A reception robot presses each drive wheel on the floor by a sprung swing arm. This part is the left arm. Datum: the wheel's axis, where it crosses the gearmotor's mounting face.

- Gearmotor: inboard of the face, 80 mm square, pilot 34 mm across and 3 mm high, four M6 threads on a 94 mm circle at 45 degrees.
- Pivot pin: 11.9 mm spigot, parallel to the axle, 92 mm ahead and 26.5 mm below.
- Spring post: 20 mm across, upright, with an M5 thread in its lower end. It stands 62 mm behind and 20 mm inboard, with its seat 44.5 mm below the axis. The spring round it is 23.5 mm wide.
- The arm passes up through a slot in the base plate, from 90 mm behind, where the wheel's window joins it, to 112 mm ahead and from 3 mm inboard to 8 mm outboard of the face. The plate lies 2.5 to 10.5 mm below the axis. About the pin, the arm swings 6.3 degrees up and 6.2 degrees down.
- Loads: up to 93 N at the tyre, 26 mm outboard, or the robot's 441 N once the post meets the base plate; 11.4 N m peak drive torque.
- Indoors; 150 a year.

Motor, pin and spring ask for one upright face and one level seat, so a single bend makes the whole arm. I use 4 mm S235, laser cut: it is deeper than the 3 mm pilot, and with 441 N on the wheel the post's 263 N, 20 mm from the upright, stresses 50 mm of foot to only 40 MPa.

The strip is 184 mm wide. It runs from 78 mm behind the axle to 106 mm ahead, which leaves 8 mm of metal beyond the pin's hole, 6 mm beyond the post, and, at rest, 12 mm of air at the rear end of the slot and 6 mm at the front end. With the wheel right up, the upright leans forward and about 3 mm of air is left at the front end; with the wheel right down, it leans back and about 8 mm is left at the rear end. The foot reaches 40 mm inboard, so the post stands in its middle and the spring clears the bend. Its top lies 4.5 mm under the gearhead.

Pivot, pilot and foot must agree although a bend lies between them. The holes for pivot, pilot and screws are therefore machined after bending, in one setting from the foot. Zinc plating protects the steel.

The part in CadQuery (millimetres):

```python
"""Left motor bracket. The drive's swing arm: the pivot pin ahead of the gearhead, the spring's seat behind it.

x points outboard, y to the rear and z up. The origin lies on the gearmotor's mounting face, level with the foot's underside: 14 mm ahead of the wheel's axis and 48.5 mm below it.
"""

import cadquery as cq

CLEAR = {3: 3.4, 4: 4.5, 5: 5.5, 6: 6.6, 8: 9}  # ISO 273 medium
WHEEL_D = 165
AXLE_Z = WHEEL_D / 2
GEAR_FACE_Y = 154
GEAR_PCD = 94
GEAR_PILOT_D = 34
MOTOR_BRACKET_T, MOTOR_BRACKET_X, MOTOR_BRACKET_Z, MOTOR_BRACKET_W, MOTOR_BRACKET_H, MOTOR_FOOT_L = 4, 14, 34, 184, 96, 40
PIVOT_X = 92
PIVOT_Z = 56
PIVOT_D = 12
SPRING_X = -62
SPRING_Y = 134

# A strip of sheet, bent at an inside radius of t, with rounded ends
t = MOTOR_BRACKET_T
bracket = (
    cq.Workplane("XZ")
    .moveTo(-MOTOR_FOOT_L, 0)
    .lineTo(-t, 0)
    .tangentArcPoint((t, 2 * t), relative=False)
    .lineTo(t, MOTOR_BRACKET_H)
    .lineTo(0, MOTOR_BRACKET_H)
    .lineTo(0, 2 * t)
    .tangentArcPoint((-t, t), relative=False)
    .lineTo(-MOTOR_FOOT_L, t)
    .close()
    .extrude(MOTOR_BRACKET_W / 2, both=True)
    .edges("(<X and |Z) or (>Z and |X)")
    .fillet(8)
)

# Gearhead's pilot and screws, and the pivot pin
face_holes = (
    cq.Workplane("YZ", origin=(0, MOTOR_BRACKET_X, AXLE_Z - MOTOR_BRACKET_Z))
    .circle((GEAR_PILOT_D + 0.3) / 2)
    .polarArray(GEAR_PCD / 2, 45, 360, 4)
    .circle(CLEAR[6] / 2)
    .pushPoints([(-PIVOT_X, PIVOT_Z - AXLE_Z)])
    .circle(PIVOT_D / 2)
    .extrude(t)
)

# Spring's seat in the foot
foot_hole = (
    cq.Workplane("XY")
    .pushPoints([(SPRING_Y - GEAR_FACE_Y, MOTOR_BRACKET_X - SPRING_X)])
    .circle(CLEAR[5] / 2)
    .extrude(t)
)

result = bracket.cut(face_holes).cut(foot_hole)
```
